A rotor that carries a saw round a pipe is driven through a toothed ring. Design the pinion for it. Heights are measured from the outer face of the pinion's bearing.

- Ring: 99 straight teeth, module 5, 20°, no backlash allowance of its own; teeth from 10 to 56 mm high; centre distance 290.
- Bearing: the inner ring is 40.2 mm across, and the pinion may touch nothing else of it.
- Shaft: 28 mm, ending at 33, with a key 8 × 7 × 28 that stands 3 mm proud, from 2 to 30.
- An end washer, 36 × 6, with a flush M8 screw holds the pinion on.
- Cover: 98 mm inside, 41.5 deep. Nothing may stand out beyond the teeth.
- Torque at the rotor 900 N m, at peak 1350; pinion speed 47 rpm; greased monthly.
- 60 a year.

The centre distance gives the tooth count: 2 × 290/5 − 99 = 17. The tips then measure 95 mm, inside the cover.

At peak the tooth force is 1350/0.2475 = 5.5 kN. Over the 30 mm of shared width, with a form factor of 0.30, the tooth root sees about 120 N/mm². The key is harsher: 232 N m on 60 mm² of keyway flank is about 280 N/mm², more than mild steel yields at. So I use quenched and tempered 42CrMo4, nitrided against wear under sparse grease.

The blank is turned, keywayed and hobbed, and the bore is ground after nitriding. A 40 mm hub, 8 high, bears on the bearing's inner ring alone and gives the hob a free run-out. The teeth stand from 8 to 40, thinned by 0.25 for backlash.

A recess, 43 mm wide and 6 deep, sinks the end washer flush. Its floor at 34 stands 1 mm past the shaft's end, so the washer clamps the pinion.

CAD program (CadQuery, mm):

```python
"""Pinion."""

from math import acos, cos, degrees, pi, radians, sin, tan
import cadquery as cq

MODULE = 5
PINION_TEETH = 17
BACKLASH = 0.25
PINION_BORE, PINION_HUB_D, PINION_HUB, PINION_SEAT, PINION_WELL, PINION_L = 28, 40, 8, 34, 43, 40
HUB_KEYWAY, KEYWAY_R = (8, 3.3), 0.5  # DIN 6885, for shafts of 22 to 30


def polar(r, angle):
    return r * cos(radians(angle)), r * sin(radians(angle))


def teeth(count, backlash, z0, z1):
    """Involute spur teeth of 20 degrees, one of them on +x."""
    pitch = MODULE * count / 2
    base, root, tip = pitch * cos(radians(20)), pitch - 1.25 * MODULE, pitch + MODULE
    involute = lambda r: tan(acos(base / r)) - acos(base / r)
    half = lambda r: degrees((pi * MODULE / 2 - backlash) / (2 * pitch) + involute(pitch) - involute(max(r, base)))
    radii = [base + (tip - base) * f for f in (0, 0.1, 0.3, 0.6, 1)]
    blend = 0.46 * MODULE
    foot = half(root) + degrees(blend / root)
    rim = cq.Workplane("XY", origin=(0, 0, z0)).moveTo(*polar(root, -foot))
    for k in range(count):
        a = 360 * k / count
        rim = (
            rim.radiusArc(polar(root + blend, a - half(root)), 1.1 * blend)
            .lineTo(*polar(base, a - half(base)))
            .spline([polar(r, a - half(r)) for r in radii[1:]], includeCurrent=True)
            .threePointArc(polar(tip, a), polar(tip, a + half(tip)))
            .spline([polar(r, a + half(r)) for r in radii[-2::-1]], includeCurrent=True)
            .lineTo(*polar(root + blend, a + half(root)))
            .radiusArc(polar(root, a + foot), 1.1 * blend)
            .threePointArc(polar(root, a + 180 / count), polar(root, a + 360 / count - foot))
        )
    return rim.close().extrude(z1 - z0)


def keyed_bore(d, width, depth, length, r):
    keyway = (
        cq.Workplane("XY")
        .center(d / 4 + depth / 2, 0)
        .rect(d / 2 + depth, width)
        .extrude(length)
        .edges("|Z")
        .fillet(r)
    )
    return cq.Workplane("XY").circle(d / 2).extrude(length).union(keyway)


hub = PINION_HUB_D / 2
pinion = (
    teeth(PINION_TEETH, BACKLASH, PINION_HUB, PINION_L)
    .union(cq.Workplane("XY").circle(hub).extrude(PINION_HUB))
    .edges(
        cq.selectors.BoxSelector(
            (-hub - 1, -hub - 1, PINION_HUB - 0.1), (hub + 1, hub + 1, PINION_HUB + 0.1), boundingbox=True
        )
    )
    .fillet(0.5)
)
pinion = pinion.cut(keyed_bore(PINION_BORE, *HUB_KEYWAY, PINION_L, KEYWAY_R))  # keyed hub 28

well = (
    cq.Workplane("XY", origin=(0, 0, PINION_SEAT))
    .circle(PINION_WELL / 2)
    .extrude(PINION_L - PINION_SEAT)
    .faces("<Z")
    .edges()
    .fillet(1)
)

result = pinion.cut(well)
```
